A motor controller board hangs under the deck of a quadcopter and gets hot. Design the piece that takes up its heat.

It sits on a soft, sticky thermal pad, 23 mm along x and 45 along y. Datum: the middle of the pad's upper face. The deck is at z = 5. A strap 20 mm wide runs along x under the deck, over y = -10 to 10, with its underside at z = 3.6. Four hexagon spacers, 5.8 across corners, stand at (±15.25, ±15.25) through the full height. The board below is 42 by 52.

Worst case is 17 W for 72 s in air at 40 °C; board and pad store about 14 J/K themselves. Propellers draw air past in flight. If the pad lets go, the piece must not drop out or wander into the wiring. Outdoor use, every gram counts, 50 a year.

For 72 s, storing heat matters as much as shedding it. Board and pad alone would rise 17 x 72 / 14 = 87 K. About 7 g of aluminium adds 6 J/K and brings that to 61 K, before any cooling by air.

I cut the outline from 4 mm 6061 by laser, then mill fifteen grooves 2 mm wide, leaving 1 mm fins on a 1.5 mm base. It is then tumbled and anodised black. At 4 mm it clears the deck by 1 mm. A trough 24 mm wide and 1 mm deep lowers the middle fins, so the strap passes 0.6 mm above them.

The plate is 34 x 46 mm with a waist of 23.7 mm, whose corners are rounded about the spacers with 0.5 mm to spare. The wide ends reach behind the spacers, so with the deck above, the sink stays put even if the pad fails.

The part in FreeCAD (millimetres):

```python
"""Heat sink. Fins along x on a waisted plate; z = 0 is the face on the pad."""

import FreeCAD as App
import Part
from FreeCAD import Vector

STACK = 30.5  # the 30.5 mm square of 36 mm flight stacks
SINK_W, SINK_H, SINK_BASE, SINK_CORNER, SINK_NOTCH_R = 34, 4, 1.5, 1, 3.4
GROOVES, GROOVE_W, FIN_T = 15, 2, 1
FIN_PITCH = GROOVE_W + FIN_T
SINK_L = GROOVES * FIN_PITCH + FIN_T
TROUGH_W, TROUGH_DEPTH = 24, 1  # the middle fins are lower, so that the strap passes over them


def upright_edges(shape):
    return [e for e in shape.Edges if e.BoundBox.ZLength > SINK_H / 2]


sink = Part.makeBox(SINK_W, SINK_L, SINK_H, Vector(-SINK_W / 2, -SINK_L / 2, 0))

notch_w = SINK_W + 2 * SINK_NOTCH_R
notch_l = STACK + 2 * SINK_NOTCH_R
for x in (-(STACK + SINK_W) / 2, (STACK + SINK_W) / 2):
    notch = Part.makeBox(notch_w, notch_l, SINK_H, Vector(x - notch_w / 2, -notch_l / 2, 0))
    notch = notch.makeFillet(SINK_NOTCH_R, upright_edges(notch))
    sink = sink.cut(notch)

corners = [e for e in upright_edges(sink) if abs(e.CenterOfMass.x) > SINK_W / 2 - SINK_CORNER]
sink = sink.makeFillet(SINK_CORNER, corners)

trough = Part.makeBox(SINK_W, TROUGH_W, TROUGH_DEPTH, Vector(-SINK_W / 2, -TROUGH_W / 2, SINK_H - TROUGH_DEPTH))
sink = sink.cut(trough)

grooves = [
    Part.makeBox(
        SINK_W, GROOVE_W, SINK_H - SINK_BASE,
        Vector(-SINK_W / 2, -SINK_L / 2 + FIN_T + i * FIN_PITCH, SINK_BASE),
    )
    for i in range(GROOVES)
]
sink = sink.cut(grooves)

result = sink.removeSplitter()
Part.show(result)
```
